- Closes the rear of a servo motor and seats its brake, rear bearing and resolver. All depths run rearward from the joint face.
- Joint: 86 K7 bore, four M4 threads at (±15, ±44). Screw heads on 8.8 mm washers stand 6.6 mm high at (±26, ±45).
- Brake: 74 across, rear face at 32, centring spigot 40 × 2, three M4 threads on a 65 circle at 0°, 120°, 240°. Its two wires leave the rear face by a 3 mm hole at (0, 25.8). It reacts 9 N·m.
- Bearing 40 × 12 from 35 to 47, then wave washers 2.4 high pressing with 140 N; 270 N radial at peak.
- Resolver can: 52 across, front face at 51, held by three M4 screws at radius 30.5, from 20°.
- Five wires up to 1.8 mm pass above the brake. The lead's bushing, at (0, 36), snaps into a 2.4 mm wall; hole 12 with flats 10.8 apart.
- An earth screw, M4, is needed inside.
- 2,000 pieces a year, 100 °C.

The inside is all bosses, ribs and channels, which a mould gives at no extra step, so this is gravity die cast A356 with turned seats. Draft is 2° inside and 1° outside.

One 40 mm bore, open to the front, centres both the brake's spigot and the bearing. A 48 mm boss leaves 4 mm of wall round it. The boss and three ribs 10 mm wide are faced at 32 mm to seat the brake, and the ribs lie where its screws pull. The washer seat follows at 49.4 mm.

Wires pass in a 20 mm wide channel under the top ridge. The outer ridges are 42 mm wide, and 12 mm reliefs, 8 mm deep, clear the neighbour's screw heads.

The rear face is at 53 mm, so the can sits in a 2 mm recess that centres it. The floor is 7 mm thick. At the bushing it is cut from both sides to the 2.4 mm its barbs need.

The model, in build123d:

```python
"""Rear housing."""

import math
from build123d import *

FRAME = 100  # diameter of the round body, and height over the ridges
EDGE = 0.5  # usual lead-in chamfer
SLIP, SPIGOT_PLAY = 0.06, 0.04  # play of small spigots, and of those between the housings, which centre the rotor
DRAFT_OUT, DRAFT_IN, CAST_STOCK, CAST_R = 1, 2, 1.5, 1.5  # die castings: draft outside and inside, stock on machined faces, fillets
SPIGOT_L = 4
REAR_AT = 202
BACK_AT = 255
REAR_L = BACK_AT - REAR_AT
STATOR_BORE = 86
TIE_X = 26
TIE_Y = 45
REAR_SCREW_X = 15
REAR_SCREW_Y = 44
REAR_RIDGE_W, REAR_RIDGE_R, LEDGE_Y = 42, 1.5, 40.5
TIE_RELIEF_D, TIE_RELIEF_DEEP = 12, 8  # milled room for the tie screws' heads and washers
REAR_ROOM_D, REAR_FLOOR = 80, 46
BOSS_D, BOSS_FACE, RIB_W = 48, 32, 10  # bearing boss and the three ribs that seat the brake
CHANNEL_W, CHANNEL_Y, CHANNEL_R = 20, 46.5, 7  # wire channels under the ridges
REAR_OD = 40
REAR_W = 12
REAR_BEARING_AT = 237
WAVE_T = 0.5
WAVE_H = 1.9
WAVE_WASHERS = 2
REAR_THROAT_D, RECESS_DEEP = 33, 2
M4_CLEAR, M4_SINK_D, M4_SINK_DEEP = 4.5, 7.5, 4.5
LEAD_R = 36  # the power lead leaves the rear face on this radius
BUSH_HOLE = 12
BUSH_FLATS = 10.8
BUSH_PANEL = 2.4
BUSH_SINK_D, BUSH_SINK_DEEP, BUSH_SPOT_D = 16, 3, 14  # counterbore for its head and spot face for its barbs
EARTH_R = 31
EARTH_ANGLE = 35
EARTH_BOSS_D = 9
EARTH_FACE = 37
BRAKE_D = 74
BRAKE_PCD = 65
MOUNT_ANGLE = 0
CAN_D = 52
CLEAT_R = 30.5
CLEAT_ANGLE = 20
WASHER_SEAT = REAR_BEARING_AT + REAR_W + WAVE_H + (WAVE_WASHERS - 1) * WAVE_T - REAR_AT
REAR_INSIDE = [
    (REAR_OD, BOSS_FACE, EDGE), (REAR_OD, WASHER_SEAT), (REAR_THROAT_D, WASHER_SEAT), (REAR_THROAT_D, REAR_L - RECESS_DEEP),
    (CAN_D + SLIP, REAR_L - RECESS_DEEP), (CAN_D + SLIP, REAR_L, EDGE)]
UP = (Align.CENTER, Align.CENTER, Align.MIN)
DOWN = (Align.CENTER, Align.CENTER, Align.MAX)


def polar(radius, angle):
    return radius * math.cos(math.radians(angle)), radius * math.sin(math.radians(angle))


def ring_of(radius, count, first=0):
    return [polar(radius, first + k * 360 / count) for k in range(count)]


def corners(x, y):
    return [(x, y), (-x, y), (-x, -y), (x, -y)]


def rise(depth, angle):
    return depth * math.tan(math.radians(angle))


def chamfered(outline):
    """The corners of a turned outline as (radius, z), each chamfer written out as two."""
    points, out = [Vector(p[0] / 2, p[1]) for p in outline], []
    for k, p in enumerate(outline):
        near = (points[k - 1], points[(k + 1) % len(points)]) if len(p) > 2 else ()
        out += [points[k] + (q - points[k]).normalized() * p[2] for q in near] or [points[k]]
    return [(p.X, p.Y) for p in out]


def half_section(outline):
    """A closed turned outline as a sketch, to be revolved about Z."""
    with BuildSketch(Plane.XZ) as section:
        with BuildLine():
            Polyline(chamfered(outline), close=True)
        make_face()
    return section.sketch


def solid_section(outline):
    """An outside outline, closed along the axis."""
    return half_section([(0, outline[0][1]), *outline, (0, outline[-1][1])])


def bore_section(outline):
    """What a bore takes away, with the lead-in chamfers at its mouths."""
    ends = []
    for p, way in ((outline[0], -1), (outline[-1], 1)):
        ends.append([(p[0] + 4 * p[2], p[1]), (p[0] + 4 * p[2], p[1] + way), (0, p[1] + way)] if len(p) > 2 else [(0, p[1])])
    return half_section([*ends[0][::-1], *outline, *ends[1]])


def rear_casting():
    mouth, seat = -SPIGOT_L - CAST_STOCK, BOSS_FACE - CAST_STOCK
    with BuildPart() as room:
        with BuildSketch(Plane.XY.offset(mouth)):
            Circle(REAR_ROOM_D / 2)
            RectangleRounded(CHANNEL_W, 2 * CHANNEL_Y, CHANNEL_R)
        extrude(amount=REAR_FLOOR - mouth, taper=DRAFT_IN)
        fillet(room.faces().sort_by(Axis.Z)[-1].edges(), CAST_R)
    with BuildPart() as casting:
        with BuildSketch(Plane.XY.offset(-CAST_STOCK)) as section:
            Circle(FRAME / 2)
            Rectangle(FRAME, 2 * LEDGE_Y, mode=Mode.INTERSECT)
            RectangleRounded(REAR_RIDGE_W, FRAME, REAR_RIDGE_R)
        extrude(amount=REAR_L + 2 * CAST_STOCK, taper=DRAFT_OUT)
        with Locations((0, 0, mouth)):
            Cone(STATOR_BORE / 2 + CAST_STOCK, STATOR_BORE / 2 + CAST_STOCK + rise(SPIGOT_L, DRAFT_IN), SPIGOT_L, align=UP)
        add(room.part, mode=Mode.SUBTRACT)
        spread = rise(REAR_FLOOR - seat, DRAFT_IN)
        with Locations((0, 0, seat)):
            Cone(BOSS_D / 2, BOSS_D / 2 + spread, REAR_FLOOR - seat, align=UP)
        floor = casting.faces().filter_by(Plane.XY).filter_by_position(Axis.Z, REAR_FLOOR - 0.01, REAR_FLOOR + 0.01)[0]
        fillet(floor.inner_wires().edges(), CAST_R)
        with BuildSketch(Plane.XY.offset(REAR_FLOOR)):
            with PolarLocations((BOSS_D + REAR_ROOM_D) / 4, 3, MOUNT_ANGLE):
                Rectangle((REAR_ROOM_D - BOSS_D) / 2 + 6, RIB_W + 2 * spread)
        extrude(amount=seat - REAR_FLOOR, taper=DRAFT_IN)
        with Locations((*polar(EARTH_R, EARTH_ANGLE), EARTH_FACE - CAST_STOCK)):
            height = REAR_FLOOR - EARTH_FACE + CAST_STOCK
            Cone(EARTH_BOSS_D / 2, EARTH_BOSS_D / 2 + rise(height, DRAFT_IN), height, align=UP)
        cored = [(REAR_OD, seat, WASHER_SEAT - CAST_STOCK), (REAR_THROAT_D, WASHER_SEAT - CAST_STOCK, REAR_L + CAST_STOCK)]
        bore = [p for d, z0, z1 in cored for p in ((d - 2 * CAST_STOCK, z0), (d - 2 * CAST_STOCK - 2 * rise(z1 - z0, DRAFT_IN), z1))]
        revolve(solid_section(bore), Axis.Z, mode=Mode.SUBTRACT)
    return casting.part


far = 2 * FRAME
with BuildPart() as housing:
    add(rear_casting())
    # Turned: joint face and spigot, the brake's seat, the rear face and all bores
    revolve(half_section([(far, 0), (STATOR_BORE - SPIGOT_PLAY, 0), (STATOR_BORE - SPIGOT_PLAY, -SPIGOT_L, EDGE), (0, -SPIGOT_L), (0, -far), (far, -far)]), Axis.Z, mode=Mode.SUBTRACT)
    split(bisect_by=Plane.XY.offset(REAR_L), keep=Keep.BOTTOM)
    with Locations((0, 0, BOSS_FACE)):
        Cylinder(BRAKE_D / 2 + 1, BOSS_FACE, align=DOWN, mode=Mode.SUBTRACT)
    revolve(bore_section(REAR_INSIDE), Axis.Z, mode=Mode.SUBTRACT)
    with Locations(*[(x, y, REAR_L) for x, y in corners(REAR_SCREW_X, REAR_SCREW_Y) + ring_of(BRAKE_PCD / 2, 3, MOUNT_ANGLE)]):
        CounterBoreHole(M4_CLEAR / 2, M4_SINK_D / 2, M4_SINK_DEEP, REAR_L)
    with Locations(*[(x, y, REAR_L) for x, y in ring_of(CLEAT_R, 3, CLEAT_ANGLE)]):
        Hole(4 / 2, REAR_L - REAR_FLOOR)
    with Locations(*corners(TIE_X, TIE_Y)):
        Cylinder(TIE_RELIEF_D / 2, TIE_RELIEF_DEEP, align=UP, mode=Mode.SUBTRACT)
    # The bushing's seat: a hole with two flats in a wall thinned from both sides
    with Locations((0, LEAD_R, REAR_L - BUSH_SINK_DEEP)):
        Cylinder(BUSH_SINK_D / 2, BUSH_SINK_DEEP, align=UP, mode=Mode.SUBTRACT)
    with Locations((0, LEAD_R, REAR_L - BUSH_SINK_DEEP - BUSH_PANEL)):
        Cylinder(BUSH_SPOT_D / 2, REAR_L - REAR_FLOOR, align=DOWN, mode=Mode.SUBTRACT)
    with BuildSketch(Plane.XY.offset(REAR_FLOOR)):
        with Locations((0, LEAD_R)):
            Circle(BUSH_HOLE / 2)
            Rectangle(BUSH_HOLE, BUSH_FLATS, mode=Mode.INTERSECT)
    extrude(amount=REAR_L - REAR_FLOOR, mode=Mode.SUBTRACT)
    with Locations((*polar(EARTH_R, EARTH_ANGLE), EARTH_FACE)):
        Cylinder(EARTH_BOSS_D / 2 + 0.5, CAST_STOCK, align=DOWN, mode=Mode.SUBTRACT)
        Cylinder(4 / 2, REAR_L - EARTH_FACE, align=UP, mode=Mode.SUBTRACT)

result = housing.part
```
